- Connects a servo motor's plain shaft to a gearbox's sun gear. z = 0 is its gear end, + towards the motor.
- Sun: shank 15 mm long, 12.03 mm with a 12.08 mm knurl, pressed in from the front.
- Ball bearing 25 mm bore at z 3 to 15, kept on by a DIN 471 circlip in front.
- Lip seal for 30 mm, lip at z 19, body z 17 to 24, fitted from the motor end.
- Motor shaft 19 mm, tip at z 16, slid in and out on site.
- A clamp collar squeezes the hub onto it: 22 mm bore, 12 mm wide, centred at z 34.5. When slack it must stay there in any position, even with no motor.
- The motor's spigot may reach z 46.
- 4.3 N m, 8.5 in a stop, reversing, 3,000 rpm.
- 2,000 a year.

The hub is turned from tempered 42CrMo4, hardened by induction under the seal, ground and blackened. A 30 mm section stops the bearing and forms the seal's track; it tapers to 27.3 mm so the lip slides on undamaged.

The motor bore is 19.02 mm and ends at z 15.5, half a millimetre beyond the shaft's tip. Two crossed slits, 1 mm wide and 18.5 long, divide the sleeve into four fingers. They bend at a 21 mm waist, where the wall is 1 mm, with 1 mm radii at both ends. At 8.5 N m the waist carries about 850 N of shear over 58 mm², only 15 MPa.

Under the collar the sleeve is 21.97 mm. A 24 mm bead in front and a circlip behind leave the collar 0.2 mm of play, so it stays in line when slack. At z 43.5 the hub ends 2.5 mm short of the motor's spigot.

The part in build123d (millimetres):

```python
"""Input hub. z = 0 is the nose. The collar squeezes the slit sleeve onto the motor's shaft."""

import math
from build123d import *

BREAK = 0.3  # small chamfers
LEAD = 0.5  # lead-in of bores and spigots
SLIP = 0.03  # play of the sleeve in the slack collar, off the sleeve
MOTOR_PLAY = 0.02  # G7: the motor's shaft and spigot come at their full sizes
END_PLAY = 0.2  # of the collar, between its bead and its circlip
RELIEF_W, RELIEF_DEEP = 1.5, 0.2  # run-out groove beside a ground seat
FLANGE_T = 10
NECK_L, RING_L, REAR_L = 4, 63, 16
FLANGE_AT = 40
RING_AT = FLANGE_AT + FLANGE_T + NECK_L
REAR_AT = RING_AT + RING_L
ADAPTER_AT = REAR_AT + REAR_L
REAR_FLOOR = 11
BEARING_BORE = 25
BEARING_W = 12
SHAFT_CLIP_T = 1.2
SHAFT_CLIP_SLOT = 1.3
SHAFT_CLIP_GROOVE = 23.9
SHANK_D = 12
HUB_AT = REAR_AT - REAR_FLOOR
HUB_NOSE = 3
SEAL_BORE = 30
TRACK_END, TRACK_NOSE = 21, 27.3  # the seal's track on the hub, and the small end of its lead-in
SLEEVE_D, HUB_FILLET, HUB_L = 22, 0.5, 43.5
WAIST_D, WAIST_FROM, WAIST_R = 21, 24, 1  # the sleeve's four fingers bend here, clear of the collar
BEAD_D, BEAD_W = 24, 1  # between this bead and a circlip (DIN 471) the slack collar stays in line with the holes in the housing that lead to its screw
COLLAR_CLIP_GROOVE = 21
MOTOR_SHAFT_D, MOTOR_BORE_FLOOR = 19, 15.5  # for a motor shaft 19 x 40
SLIT_W, SLIT_L = 1, 18.5
MOTOR_BORE = MOTOR_SHAFT_D + MOTOR_PLAY
COLLAR_W = 12
CAP_FROM = 7.5
COLLAR_AT = ADAPTER_AT + CAP_FROM
SLEEVE_FROM = COLLAR_AT - COLLAR_W / 2 - HUB_AT
COLLAR_CLIP_FROM = SLEEVE_FROM + COLLAR_W + END_PLAY
INTO_FACE = (Align.CENTER, Align.CENTER, Align.MAX)


def chamfered(corners):
    """Corners (diameter, z) of a turned outline; a third number cuts that corner off by so much."""
    points = []
    for k, (d, z, *size) in enumerate(corners):
        for d1, z1, *_ in (corners[k - 1], corners[(k + 1) % len(corners)]) if size else ():
            share = size[0] / math.hypot((d1 - d) / 2, z1 - z)
            points.append((d + (d1 - d) * share, z + (z1 - z) * share))
        if not size:
            points.append((d, z))
    return points


def half_section(*corners):
    """The sketch that is revolved into a turned piece."""
    with BuildSketch(Plane.XZ) as sketch:
        with BuildLine():
            Polyline([(d / 2, z) for d, z in chamfered(corners)], close=True)
        make_face()
    return sketch.sketch


def band(d0, d1, z, width):
    """The half section of a groove."""
    return half_section((d0, z), (d1, z), (d1, z + width), (d0, z + width))


shoulder, bead, fingers = HUB_NOSE + BEARING_W, SLEEVE_FROM - BEAD_W, SLEEVE_D - SLIP
with BuildPart() as hub:
    # The journal is ground to the bearing's bore: it swells by 0.014, to m5, when the sun is pressed in.
    revolve(half_section((SHANK_D, 0, BREAK), (BEARING_BORE, 0, LEAD), (BEARING_BORE, shoulder), (SEAL_BORE, shoulder), (SEAL_BORE, TRACK_END),
                         (TRACK_NOSE, WAIST_FROM), (WAIST_D, WAIST_FROM), (WAIST_D, bead), (BEAD_D, bead), (BEAD_D, SLEEVE_FROM), (fingers, SLEEVE_FROM),
                         (fingers, HUB_L, BREAK), (MOTOR_BORE, HUB_L, BREAK), (MOTOR_BORE, MOTOR_BORE_FLOOR), (SHANK_D, MOTOR_BORE_FLOOR)), Axis.Z)
    circles = hub.edges().filter_by(GeomType.CIRCLE)
    waist_front, waist_rear, sleeve_root, bore_floor = (circles.filter_by_position(Axis.Z, z, z).sort_by(SortBy.RADIUS) for z in (WAIST_FROM, bead, SLEEVE_FROM, MOTOR_BORE_FLOOR))
    fillet([waist_front[0], waist_rear[0]], WAIST_R)
    fillet([sleeve_root[0], bore_floor[-1]], HUB_FILLET)
    revolve(band(SHAFT_CLIP_GROOVE, SEAL_BORE, HUB_NOSE - SHAFT_CLIP_SLOT, SHAFT_CLIP_SLOT), Axis.Z, mode=Mode.SUBTRACT)
    revolve(band(BEARING_BORE - 2 * RELIEF_DEEP, SEAL_BORE, shoulder - RELIEF_W, RELIEF_W), Axis.Z, mode=Mode.SUBTRACT)
    revolve(band(COLLAR_CLIP_GROOVE, SEAL_BORE, COLLAR_CLIP_FROM + SHAFT_CLIP_T - SHAFT_CLIP_SLOT, SHAFT_CLIP_SLOT), Axis.Z, mode=Mode.SUBTRACT)
    with Locations((0, 0, HUB_L), Pos(0, 0, HUB_L) * Rot(0, 0, 90)):
        Box(SEAL_BORE, SLIT_W, SLIT_L, align=INTO_FACE, mode=Mode.SUBTRACT)

result = hub.part
```
